With one hand, a tiler scores a tile and then snaps it through this lever; 300 N on the grip should give 1500 N on tiles 6 to 14 mm thick. Measure from its pivot, a 10 mm shoulder screw between carriage walls 54 mm apart, with a 0.5 mm shim at each. The carriage ends 11 mm behind the pivot. The rail, 25 mm wide and 22 mm high, is centred 31 mm below it, and the tile's bed lies 129 mm below. Under the rail the lever carries three things: a scoring wheel, 22 mm across with a hub 6 mm wide, on a 6 mm axle; a breaker foot on a 6 mm shoulder screw, its cheeks 26.6 mm apart and its sole 39 mm below the hinge, held in place by wave washers; and a stop roller, 22 x 6 mm, on a 5 mm pin. A rubber grip with a 20.2 mm bore is pushed on the end. 8,000 a year.

The lever must get from above the rail to below it, so it forms a yoke round the rail, with at least 1.3 mm free on each side. It is die cast in aluminium A380, with a slide for the yoke, and powder coated; hub, holes and fork are then machined.

The hinge is 53 mm behind the pivot and 89 mm below. On a 14 mm tile it swings to 70 mm behind, with the grip's centre 354 mm out: 5.03:1, or 1510 N. On 6 mm it gives 6.1:1. This takes a round end 217 mm long, with the grip pushed 109 mm on: with an end 12 mm shorter, the grip's centre would be 343 mm out on a 14 mm tile, which gives 4.9:1, or 1460 N, slightly short.

The arm is an I-section, 20 mm wide with a 4 mm web and windows. Its round end is 21 mm thick and cored from the sides; at its root, 300 N × 165 mm / 746 mm³ = 66 MPa.

The yoke's roof lands on the rail at −4°, which stops the wheel 3 mm above the bed. The hub is faced to 52.9 mm, leaving 0.1 mm of play between the shims. Recesses in the hinge boss hold the wave washers.

The model, in FreeCAD:

```python
"""Lever."""

import FreeCAD as App
import Part
from FreeCAD import Vector
from math import cos, radians, sin, tan

DRAFT, CORE_DRAFT = 1.5, 3  # die castings: outside, and in pockets and cored holes
SHIM_T = 0.5
WAVE_D = 12
WAVE_HIGH = 0.9
RAIL_H = 22
TOWER_GAP = 54
PIVOT_Z = 31
PIVOT_HOLE = 10.1
ARM_HALF, WEB_HALF, YOKE_HALF, LEG_HALF, HUB_D, HINGE_HALF, HINGE_BOSS = 10, 2, 25, 8, 17, 13, 16
HUB_HALF, HUB_STOCK = TOWER_GAP / 2 - SHIM_T - 0.05, 0.4
LEVER_DOWN = -4  # the yoke lands on the rail, with the wheel 3 over the tile's bed
LANDING = [(x, (RAIL_H / 2 - PIVOT_Z) / cos(radians(LEVER_DOWN)) - x * tan(radians(LEVER_DOWN))) for x in (55, 80)]
ARM_SIDE = [(-14, 18, 1.5), (27, 34, 60), (76, 70, 110), (170, 78.5, 300), (221, 76.5), (221, 56.3), (85, 29, 150), (50, 16.5), (1, -6), (-6, -3), (-14, 8, 3)]
ARM_PANEL = [(43, 41, 2), (77, 65.3, 100), (170, 74, 290), (216, 72.3, 3), (216, 60, 3), (84, 33.5, 150), (52, 22, 3)]
ARM_WINDOWS = [[(55, 45), (78, 56), (82, 40.5), (60.5, 32)], [(88, 60.5), (110, 65), (114, 46), (92.5, 41)],
               [(118.5, 67), (143, 68.5), (145, 51), (121, 48)], [(150.5, 68.5), (175, 69), (177, 55.5), (152.5, 53)],
               [(182.5, 68.5), (204, 69), (205, 60), (184, 57.5)]]
YOKE_SIDE = [(7, 23, 2), (16, 1.5, 3), (21, -2.5, 5), (30.5, -20, 30), (33.5, -36, 30), (32.5, -55, 20), (29, -70, 2), (53.5, -70, 2), (57, -66, 6),
             (66, -58, 6), (73, -32, 12), (53.5, 8, 16), (52, 22, 10), (42, 39.5, 3), (24, 30, 30)]
YOKE_WINDOW = [(27.5, 1, 2), (44.5, 9.5, 3), (64, -31, 14), (58, -52, 8), (46.5, -63, 6), (39, -63, 2), (41, -33.5, 30), (38, -17, 20)]
YOKE_POCKET = [(11.5, 20.5, 2), (40, 34.5, 2), (49, 14.5, 2), (19, 3.5, 2)]
NOSE_POCKET, SHAFT_CORES = [(-10.5, 8, 2), (-10.5, 15.5, 2), (6, 22, 2), (14.5, 1.5, 2), (3, 9.5, 8)], [(2, 20), (68, 73)]  # from the far side
YOKE_TUNNEL = [(12, -17.3), *LANDING, (80, -66), (62, -64), (44, -60), (12, -59)]
TUNNEL_W, ROLLER_SLOT, FORK_SLOT, LEG_TIE = 27.6, 6.2, 4, (-77.5, -83.5)
LEG_SIDE = [(29.5, -66), (30, -78, 5), (35.5, -119, 5), (46, -119, 5), (57.8, -99.3, 10), (61, -86, 7), (58, -77, 6), (53, -66)]
HIP_SIDE, HIP_HALF = [(42, -66), (44, -77, 3), (55, -77, 3), (53.5, -66)], 11  # stiffens the leg under the yoke
SHAFT_AT, SHAFT_SLOPE, SHAFT_D, SHAFT_L = (217, 65.5), 9.5, 21, 217  # this length gives 1500 N on a 14 mm tile
SHAFT_POCKETS, SHAFT_POCKET_H = [(23, 65), (76, 112), (117, 156), (161, 212)], 12
LUG_AT, LUG_D, LUG_T, LUG_HOLE = (243.5, 48), 13, 5, 4
ROLLER_AT = (35, -65)
PIN_L = 35
PIN_HOLE = 4.98
HINGE_AT = (53, -89)
HINGE_HOLE = 6.1
WHEEL_AT = (40.5, -112.5)
WHEEL_HUB_L = 6
FORK_CUT_AT, FORK_CUT_D, FORK_W = (WHEEL_AT[0] - 1, WHEEL_AT[1] - 12), 40, WHEEL_HUB_L + 0.05
CHEEK_IN = HINGE_HALF + 0.3


def outline(corners):
    """A face through corners (x, y), or (x, y, radius) where they are round."""
    points = [Vector(c[0], c[1], 0) for c in corners]
    bends = []  # a sharp corner's point, or the start, middle and end of a round one
    for i, corner in enumerate(corners):
        point = points[i]
        if len(corner) == 2:
            bends.append([point])
            continue
        radius = corner[2]
        back = (points[i - 1] - point).normalize()
        ahead = (points[(i + 1) % len(points)] - point).normalize()
        half = back.getAngle(ahead) / 2
        inward = (back + ahead).normalize()
        reach = radius / tan(half)
        bends.append([point + back * reach, point + inward * (radius / sin(half) - radius), point + ahead * reach])
    edges = []
    for i, bend in enumerate(bends):
        edges.append(Part.LineSegment(bends[i - 1][-1], bend[0]).toShape())
        if len(bend) == 3:
            edges.append(Part.Arc(*bend).toShape())
    return Part.Face(Part.Wire(edges))


def mirrored(half):
    """The corners of a section that is symmetric about its upright axis."""
    return [*half, *[(-c[0], *c[1:]) for c in reversed(half) if c[0]]]


def slope(length, angle=DRAFT):
    return length * tan(radians(angle))


def drafted(face, length, taper=DRAFT, plane="XZ", offset=0):
    """The face extruded from the offset plane, with sharp corners kept sharp; it narrows if taper > 0."""
    start = face.OuterWire
    end = start.makeOffset2D(-slope(abs(length), taper), 2).translated(Vector(0, 0, length))
    solid = Part.makeLoft([start, end], True)
    if plane == "XZ":
        solid.Placement = App.Placement(Vector(0, -offset, 0), App.Rotation(Vector(1, 0, 0), 90))
    else:
        solid.Placement = App.Placement(Vector(offset, 0, 0), App.Rotation(Vector(1, 1, 1), 120))
    return solid


def cone(centre, start_radius, end_radius, height, offset=0):
    """A cone towards the near side, from the offset XZ plane."""
    return Part.makeCone(start_radius, end_radius, height, Vector(centre[0], -offset, centre[1]), Vector(0, -1, 0))


def cylinder(centre, d, half):
    """A cylinder along y, to both sides of the XZ plane."""
    return Part.makeCylinder(d / 2, 2 * half, Vector(centre[0], -half, centre[1]), Vector(0, 1, 0))


def mirror_image(shape):
    return shape.mirror(Vector(0, 0, 0), Vector(0, 1, 0))


def shaft_pockets(spans):
    h = SHAFT_POCKET_H / 2
    return [
        outline([(start, -h, 2.4), (end, -h, 2.4), (end, h, 2.4), (start, h, 2.4)])
        .rotated(Vector(0, 0, 0), Vector(0, 0, 1), SHAFT_SLOPE)
        .translated(Vector(*SHAFT_AT, 0))
        for start, end in spans
    ]


def lever_tunnel():
    """The rail's way through the yoke, whose roof lands on the rail, and the slots for roller and wheel under it."""
    start, end = YOKE_TUNNEL[0][0], LANDING[1][0]
    side = Part.makePolygon([Vector(x, -YOKE_HALF, z) for x, z in [*YOKE_TUNNEL, YOKE_TUNNEL[0]]])
    tunnel = Part.Face(side).extrude(Vector(0, 2 * YOKE_HALF, 0))
    width = outline(mirrored([(TUNNEL_W / 2, -100), (TUNNEL_W / 2, 100)]))
    tunnel = tunnel.common(drafted(width, end - start, -1, "YZ", start))
    for slot in ([(ROLLER_SLOT / 2, LEG_TIE[0] + 1), (ROLLER_SLOT / 2, -50)], [(FORK_SLOT / 2, -125), (FORK_SLOT / 2, LEG_TIE[1] - 1)]):
        tunnel = tunnel.fuse(drafted(outline(mirrored(slot)), end - start, -1, "YZ", start))
    return tunnel


def lever_far_cores():
    """Pockets in the far side that keep the nose and the round end from being solid."""
    return [drafted(face, 2 * ARM_HALF - 4, 2.5, offset=-ARM_HALF - 1) for face in [outline(NOSE_POCKET), *shaft_pockets(SHAFT_CORES)]]


def lever_casting():
    # the near half, then its mirror image
    lever = drafted(outline(ARM_SIDE), ARM_HALF)
    near = min(lever.Faces, key=lambda f: f.CenterOfMass.y)
    rim = [e for e in near.Edges if -20 < e.CenterOfMass.x < SHAFT_AT[0] and 10 < e.CenterOfMass.z < 99]
    lever = lever.makeFillet(1, rim)
    # the land of the gate
    lever = lever.fuse(Part.makeBox(2, 3, 7, Vector(ARM_SIDE[0][0], -3, 13 - 7 / 2)))

    pockets = []
    for panel in [outline(ARM_PANEL), *shaft_pockets(SHAFT_POCKETS)]:
        pocket = drafted(panel, WEB_HALF - ARM_HALF - 1, CORE_DRAFT, offset=ARM_HALF + 1)
        bottom = max(pocket.Faces, key=lambda f: f.CenterOfMass.y)
        pockets.append(pocket.makeFillet(1, bottom.Edges))
    lever = lever.cut(pockets[0])
    for window in ARM_WINDOWS:
        lever = lever.cut(drafted(outline([(x, z, 3) for x, z in window]), -WEB_HALF - 1, CORE_DRAFT, offset=WEB_HALF + 1))

    # the round end is made whole, with pockets in both sides
    axis = Vector(cos(radians(SHAFT_SLOPE)), 0, sin(radians(SHAFT_SLOPE)))
    shaft = Part.makeCylinder(SHAFT_D / 2, SHAFT_L, Vector(SHAFT_AT[0], 0, SHAFT_AT[1]), axis)
    for pocket in pockets[1:]:
        shaft = shaft.cut(pocket).cut(mirror_image(pocket))

    lug = outline(mirrored([(LUG_D / 2, -LUG_D / 2, LUG_D / 2 - 0.5), (LUG_D / 2, 15)])).translated(Vector(*LUG_AT, 0))
    lever = lever.fuse(drafted(lug, LUG_T / 2, CORE_DRAFT))
    lever = lever.cut(cone(LUG_AT, LUG_HOLE / 2, LUG_HOLE / 2 + 0.2, LUG_T / 2))

    for side, half in ((YOKE_SIDE, YOKE_HALF), (LEG_SIDE, LEG_HALF), (HIP_SIDE, HIP_HALF)):
        lever = lever.fuse(drafted(outline(side), half))
    lever = lever.cut(drafted(outline(YOKE_POCKET), WEB_HALF - YOKE_HALF, 2, offset=YOKE_HALF))
    window = drafted(outline(YOKE_WINDOW), -YOKE_HALF, 2, offset=YOKE_HALF)
    # under the rail, the window stops at the tunnel
    floor = Part.makeBox(60, TUNNEL_W - 1, 60, Vector(HINGE_AT[0] - 30, -(TUNNEL_W - 1) / 2, -PIVOT_Z - 60))
    lever = lever.cut(window.cut(floor))

    for centre, d, hole, half in (((0, 0), HUB_D, PIVOT_HOLE, HUB_HALF + HUB_STOCK), (HINGE_AT, HINGE_BOSS, HINGE_HOLE, HINGE_HALF)):
        # the holes are cored small
        lever = lever.fuse(cone(centre, d / 2, d / 2 - slope(half), half))
        lever = lever.cut(cone(centre, hole / 3, hole / 3 + slope(half, 2), half))
    # holds a wave washer
    lever = lever.cut(cone(HINGE_AT, WAVE_D / 2 + 0.15, WAVE_D / 2 + 0.25, WAVE_HIGH, CHEEK_IN - WAVE_HIGH))

    lever = lever.fuse(mirror_image(lever)).fuse(shaft)
    for core in lever_far_cores():
        lever = lever.cut(core)
    return lever.cut(lever_tunnel())


lever = lever_casting()
for centre, d in (((0, 0), PIVOT_HOLE), (HINGE_AT, HINGE_HOLE), (WHEEL_AT, HINGE_HOLE)):
    lever = lever.cut(cylinder(centre, d, TOWER_GAP))
for side in (-1, 1):  # both ends of the hub are faced
    lever = lever.cut(Part.makeCylinder(HUB_D / 2, 2 * HUB_STOCK, Vector(0, side * HUB_HALF, 0), Vector(0, side, 0)))
# takes the wheel's hub
lever = lever.cut(cylinder(FORK_CUT_AT, FORK_CUT_D, FORK_W / 2))
# ISO 2338 pin, pressed in
lever = lever.cut(Part.makeCylinder(PIN_HOLE / 2, PIN_L + 2, Vector(ROLLER_AT[0], YOKE_HALF, ROLLER_AT[1]), Vector(0, -1, 0)))

result = lever.removeSplitter()
Part.show(result)
```
